An incubator cabinet has a foam-insulated chamber below and a machine bay above. This part is its left side. Datum: x inward from the panel's outer face, y back from the door frame's face, z up from the base plate's underside.
- Base plate: 3 mm thick, edge at x 2. Castor bars under it end at x 15.
- Door post: its return lies against the panel's inside from y 0 to 21.
- Rear panel: inner face at y 814.
- Deck: top at z 1490. Foam fills the space below and bonds to the panel.
- Lid: just above z 1815.
- In the bay a divider stands at y 388 to 408. Room air enters ahead of it and leaves behind it, through at least 15,000 mm² each. Fingers must not reach the mains parts.
- The shop's brake folds up to 1,530 mm.
- Neighbours are stainless 304.
- Yearly number: 200.

One sheet of 1 mm stainless 304 makes the whole side, punched on the turret because of its many slots, then folded. Foam backs it up to the deck, so thicker sheet isn't needed there.

The front edge stays plain and laps the door post's return by 21 mm for spot welds. A 14 mm flange at the foot goes under the base plate and stops 1 mm short of the castor bars. A 20 mm flange at the rear lies in front of the back panel.

In one piece the rear flange would be 1,811 mm long, too long for the brake. A 20 mm gap parts it into folds of 1,486 and 305 mm. The gap begins at the deck's top, so it opens into the bay and not into the foam.

Two fields of 168 slots, 5 x 20 mm, give 168 x 100 = 16,800 mm² each. A finger doesn't pass a 5 mm slot. The front field ends at y 387.5, just ahead of the divider, and the rear one starts at 430.5.

CAD program (build123d, mm):

```python
"""Left panel."""

from build123d import *

T = 1  # the usual folded sheet; inside radii are one thickness
DEPTH = 815
BASE_Z = 140
TOP_Z = 1955
BASE_T = 3
DECK_Z = 1630
FLANGE = 20
FOOT_FLANGE = 14
RELIEF = 20
VENT, VENT_PITCH, VENT_COUNT = (5, 20), (14.7, 30), (21, 8)
VENT_Y, VENT_Z = (238, 580), 1778
ON = (Align.CENTER, Align.CENTER, Align.MIN)


def folded(*corners, t=T):
    """Section of folded sheet. The metal lies left of the line through the corners."""
    points = [Vector(c) for c in corners]
    ways = [(b - a).normalized() for a, b in zip(points, points[1:])]
    lefts = [Vector(-w.Y, w.X) * t for w in ways]
    others = [p + a + b for p, a, b in zip(points, [Vector()] + lefts, lefts + [Vector()])]
    radii = [2 * t if a.cross(b).Z > 0 else t for a, b in zip(ways, ways[1:])]
    with BuildSketch() as section:
        Polygon(*points, *others[::-1], align=None)
        for corner, radius in zip(points[1:-1] + others[1:-1], radii + [3 * t - r for r in radii]):
            fillet(near(section, corner), radius)
    return section.sketch


def near(sketch, *points):
    """The corners of a sketch nearest to the points."""
    return [sketch.vertices().sort_by_distance(Vector(p))[0] for p in points]


def slots(centres, size, pitch, count):
    with BuildSketch() as sketch:
        with Locations(*centres), GridLocations(*pitch, *count):
            Rectangle(*size)
    return sketch.sketch


height, back = TOP_Z - BASE_Z, DEPTH - T
with BuildPart() as panel:
    with BuildSketch(Plane.XZ):
        add(folded((0, height), (0, -T), (FOOT_FLANGE, -T)))
    extrude(amount=2 * T - back)
    with BuildSketch(Plane.XY.offset(height)):
        add(folded((FLANGE, back), (0, back), (0, 0)))
    extrude(amount=BASE_T + 1 - height)
    with Locations((0, back, DECK_Z - BASE_Z)):  # a relief above the foam parts the rear flange into two shorter folds
        Box(2 * FLANGE, 6 * T, RELIEF, align=ON, mode=Mode.SUBTRACT)
    with BuildSketch(Plane.YZ):
        add(slots([(y, VENT_Z - BASE_Z) for y in VENT_Y], VENT, VENT_PITCH, VENT_COUNT))
    extrude(amount=T, mode=Mode.SUBTRACT)

result = panel.part
```
